The first gear of a small servo sits on its motor's shaft and drives a hardened wheel at a third of the motor's speed.

Requirements:
- Shaft 1.0 mm, with a straight knurl 1.08 mm across on its last 1.1 mm. The gear must not slip on it.
- Wheel: 21 teeth, module 0.3, pressure angle 25 degrees, profile shift -0.5, with its axis 4.2 mm away. Its 0.5 mm face starts 0.05 mm above the start of the knurl.
- Under load the wheel's pin leans slightly toward the motor, and the teeth must not bind.
- The motor gives 4.3 mN m at stall and up to 27,400 rpm.
- The gear is already on when the motor is put in, and has to pass through a 4.0 mm hole.
- Greased, -20 to 65 °C.
- 5,000 a year.

A third of the speed against 21 teeth means 7 teeth. At 25 degrees, 7 teeth are undercut below a profile shift of 1 - 7 × sin²25° / 2 = 0.37. The shift here is +0.5, which also balances the wheel's -0.5 and keeps the axes at 4.2 mm.

The tooth force is only 4.3 mN m / 0.95 mm = 4.5 N, so grip on the shaft matters more than hard flanks. The gear is turned and hobbed from 42CrMo4 at 30 HRC, and the knurl bites into its plain 1.0 mm bore. A hardened bore would resist the knurl, and the rim under the teeth is just 0.32 mm.

That press swells the gear. The teeth are therefore cut 0.04 mm thin and the tips kept to 2.84 mm, which also leaves room for the leaning pin. The length of 1.1 mm uses the whole knurl and covers the wheel's face with some to spare.

CAD program (OpenSCAD, mm):

```openscad
// Motor pinion.

$fn = 96;

MODULE = 0.3;
PRESSURE_ANGLE = 25;
SHIFT = 0.5;
PINION_TEETH = 7;
MOTOR_PINION = 1.1;
MOTOR_PINION_D = 2.84;  // over the tips
MOTOR_BACKLASH = 0.04;  // off the teeth's thickness: the knurl swells the gear, and under load the wheel's pin leans toward it
SMALL_CHAMFER = 0.1;
MOTOR_SHAFT_D = 1.0;
FLANK_STEPS = 40;
eps = 0.01;

// All the gaps of a spur gear as its hob generates them, the first one on +X.
module tooth_gaps(teeth, shift, tip_d, backlash) {
    pitch_r = MODULE * teeth / 2;
    slope = PRESSURE_ANGLE;
    nose = 0.25 * MODULE;
    root_r = pitch_r + (shift - 1.25) * MODULE;
    rim_r = tip_d / 2 + 0.03;
    land = PI * MODULE / 4 + backlash / 2 - 1.25 * MODULE * tan(slope) - nose * tan(45 - slope / 2);
    degrees = 180 / PI;

    // the hob's rounded nose, then its straight side
    tip = [for (k = [0:12]) let (t = (90 - slope) * k / 12)
        [land + nose * sin(t), root_r + nose * (1 - cos(t))]];
    side = [for (k = [1:159]) tip[12] + k / 200 * [tan(slope), 1]];
    rack = concat(tip, side);

    // points crowd toward the root, where the flank bends most
    flank = [for (k = [0:FLANK_STEPS])
        let (
            r = root_r + pow(k / FLANK_STEPS, 2) * (rim_r - root_r),
            half = max([for (p = rack) if (p[1] <= r)
                abs(acos(p[1] / r) - sqrt(r * r - p[1] * p[1]) / pitch_r * degrees)
                + p[0] / pitch_r * degrees])
        )
        r * [cos(half), sin(half)]];
    other = [for (k = [FLANK_STEPS:-1:0]) [flank[k][0], -flank[k][1]]];

    for (i = [0:teeth - 1])
        rotate(i * 360 / teeth)
            polygon(concat([[root_r, 0]], flank, [[1.2 * rim_r, 0]], other));
}

difference() {
    linear_extrude(MOTOR_PINION)
        difference() {
            circle(d = MOTOR_PINION_D);
            circle(d = MOTOR_SHAFT_D);
            tooth_gaps(PINION_TEETH, SHIFT, MOTOR_PINION_D, MOTOR_BACKLASH);
        }
    // countersink of the shaft's hole
    translate([0, 0, MOTOR_PINION - SMALL_CHAMFER - eps])
        cylinder(
            h = SMALL_CHAMFER + 2 * eps,
            r1 = MOTOR_SHAFT_D / 2 - eps,
            r2 = MOTOR_SHAFT_D / 2 + SMALL_CHAMFER + eps
        );
}
```
